Twelve M4 screws clamp an aluminium hub plate to the output of a robot's base reducer. This piece goes under their heads.

- Screws: on a 46 mm circle, 30° apart, heads Ø7 mm, tightened to about 5 kN each.
- Hub plate: a flat face inside a Ø58 mm recess. The pressure on it should stay near 50 MPa.
- Cable liner: its rim, Ø35 × 1.5 mm, lies on the same face and centre. It must not be able to rise.
- Harness: passes up the middle through the liner's Ø18.5 mm bore and must stay free.
- The joint carries up to 80 N m in either direction.
- 400 a year, in a dry housing.

Bare M4 heads would press on 22.6 mm² each, which is 220 MPa at 5 kN. One ring under all twelve spreads the load. At Ø55 outside and Ø35.3 inside, less the holes, it bears on about 1200 mm², so 60 kN gives 50 MPa.

It has to be harder than the plate to pass that load on, so I take C45, turned from bar, drilled in a jig and blackened. It is 3.5 mm thick.

The same ring holds the liner. A recess of Ø35.3 × 1.55 in its underside fits over the rim, and the 1.95 mm above it closes in to Ø26. That covers the rim by 4.5 mm all round and still stands well clear of the harness. The outside leaves 1.5 mm to the wall of the recess.

The recess is 0.05 mm deeper than the rim is thick. Were it only as deep, a rim a few hundredths over size would hold the ring off the plate and take much of the screws' load itself. The recess is turned 1.55 ±0.02 mm deep, and I ask the liner's designer to hold the rim to 1.5 ±0.02 mm. The ring then always seats on the plate, with 0.01 to 0.09 mm left over the rim. That gap doesn't let the liner rise, as it is a press fit in the plate's bore; the ring stops it if the press ever slips.

The part in build123d (millimetres):

```python
"""Turret keeper."""

import math
from collections import namedtuple
from build123d import *

STOCK = 2
LEAD_IN = 0.5
Thread = namedtuple("Thread", "pitch clear head key")
METRIC = {3: Thread(0.5, 3.4, 5.5, 2.5), 4: Thread(0.7, 4.5, 7, 3), 5: Thread(0.8, 5.5, 8.5, 4), 6: Thread(1, 6.6, 10, 5),
          8: Thread(1.25, 9, 13, 6), 10: Thread(1.5, 11, 16, 8)}
X, Y, Z = Vector(1, 0, 0), Vector(0, 1, 0), Vector(0, 0, 1)
Unit = namedtuple("Unit", "od flange pcd count body depth out length bore shaft out_d out_pcd out_count out_screw in_d in_pcd")
UNIT_20 = Unit(95, 8, 84, 12, 74, 25.5, 19, 51.5, 21, 26, 62, 46, 12, 4, 34, 27.5)
S_LINER = (32, 20.2, 18.5, 71)
LINER_FLANGE_T = 1.5
RIM_GAP = 0.05  # over the liner's flange, so that the ring seats on the plate; recess and flange must each be held to ±0.02
KEEPER_T = 3.5


def outline(corners, plane=Plane.XY):
    """A face through the corners (u, v), or (u, v, radius) where one is rounded."""
    face = Face(Wire.make_polygon([c[:2] for c in corners]))
    for u, v, r in (c for c in corners if len(c) == 3):
        face = face.fillet_2d(r, [face.vertices().sort_by_distance((u, v))[0]])
    return plane * face


def turned(profile, way=Z, at=(0, 0, 0)):
    """A body of revolution from the corners (radius, height) of its half section."""
    plane = Plane(at, z_dir=way)
    return Solid.revolve(outline(profile, Plane(at, x_dir=plane.x_dir, z_dir=-plane.y_dir)), 360, Axis(at, way))


def facing(way, at=(0, 0, 0)):
    """The plane through a point that looks that way."""
    return Plane(at, x_dir=Y if abs(way.X) > 0.5 else X, z_dir=way)


def ring(way, at, pcd, count, start=0):
    """The points of a bolt circle."""
    turns = [math.radians(start + k * 360 / count) for k in range(count)]
    return [facing(way, at).from_local_coords((pcd / 2 * math.cos(t), pcd / 2 * math.sin(t))) for t in turns]


def eased(profile, size=LEAD_IN):
    """A half section, given anticlockwise, with a lead-in chamfer on each outer corner."""
    points = [Vector(p) for p in profile]
    result = []
    for before, corner, after in zip(points[-1:] + points, points, points[1:] + points[:1]):
        come, go = corner - before, after - corner
        if corner.X > 0 and come.normalized().cross(go.normalized()).Z > 0.9:
            c = min(size, 0.4 * come.length, 0.4 * go.length)
            result += [corner - come.normalized() * c, corner + go.normalized() * c]
        else:
            result.append(corner)
    return [(round(p.X, 3), round(p.Y, 3)) for p in result]


def stepped(outside, inside=(), size=LEAD_IN):
    """The half section of a turned piece from its steps (diameter, from, to), listed upward."""
    rise = [(d / 2, z) for d, *ends in outside for z in ends]
    bore = [(d / 2, z) for d, *ends in inside for z in ends] or [(0, rise[0][1]), (0, rise[-1][1])]
    return eased(rise + bore[::-1], size)


Land = namedtuple("Land", "way at w h r over island", defaults=(0, STOCK + 1, 0))  # a flat face; open all round if r is 0
Seat = namedtuple("Seat", "way at d depth fit", defaults=(False,))  # a bore from its mouth; a fit is finish-bored to IT7, with a lead-in
Holes = namedtuple("Holes", "way spots d depth kind pitch", defaults=("drill", 0))  # kind: drill, tap, ream or spot (flat-bottomed)
DRILL_POINT = 140


def drilled(holes):
    """Diameter and full depth of the drill that starts these holes."""
    if holes.kind == "tap":
        pitch = holes.pitch or METRIC[holes.d].pitch
        return round(holes.d - pitch + 0.01, 1), holes.depth + 2 * pitch
    return (round(holes.d - 0.2, 1), holes.depth + 1) if holes.kind == "ream" else (holes.d, holes.depth)


def removed(feature):
    """The bodies that a feature takes away."""
    if isinstance(feature, Land):
        with BuildSketch() as area:
            if 2 * feature.r >= feature.w:
                Circle(feature.r)
            elif feature.r:
                RectangleRounded(feature.w, feature.h, feature.r)
            else:
                Rectangle(feature.w, feature.h)
            if feature.island:
                Circle(feature.island / 2, mode=Mode.SUBTRACT)
        return [Solid.extrude(facing(feature.way, feature.at) * area.sketch.face(), feature.way * feature.over)]
    r = feature.d / 2
    if isinstance(feature, Seat):
        mouth = [(r + LEAD_IN, 0), (r, -LEAD_IN)] if feature.fit else [(r, 0)]
        return [turned([(0, 0), *mouth, (r, -feature.depth), (0, -feature.depth)], feature.way, feature.at)]
    d, depth = drilled(feature)
    point = 0 if feature.kind == "spot" else d / 2 / math.tan(math.radians(DRILL_POINT / 2))
    pilot = [(d / 2, -feature.depth), (d / 2, -depth)] if d < feature.d else []
    hole = turned([(0, 0), (r, 0), (r, -feature.depth), *pilot, (0, -depth - point)])
    return [facing(feature.way, spot).location * hole for spot in feature.spots]


def clearance_ring(z, pcd, count, screw, depth, start=0, way=Z):
    return Holes(way, ring(Z, Z * z, pcd, count, start), METRIC[screw].clear, depth + 0.5)


def keeper(unit, hub):
    """The section and holes of the ring under an output's screws. It spreads their load and traps the liner's flange."""
    return (stepped([(unit.out_pcd + 3 * unit.out_screw - 3, 0, KEEPER_T)], [(hub + 3.3, 0, LINER_FLANGE_T + RIM_GAP), (hub - 6, LINER_FLANGE_T + RIM_GAP, KEEPER_T)], 0.2),
            [clearance_ring(KEEPER_T, unit.out_pcd, unit.out_count, unit.out_screw, KEEPER_T)])


TURRET_KEEPER, TURRET_KEEPER_CUTS = keeper(UNIT_20, S_LINER[0])
blank = turned(TURRET_KEEPER)
features = TURRET_KEEPER_CUTS

with BuildPart() as piece:
    add(blank)
    for feature in features:
        add(removed(feature), mode=Mode.SUBTRACT)

result = piece.part
```
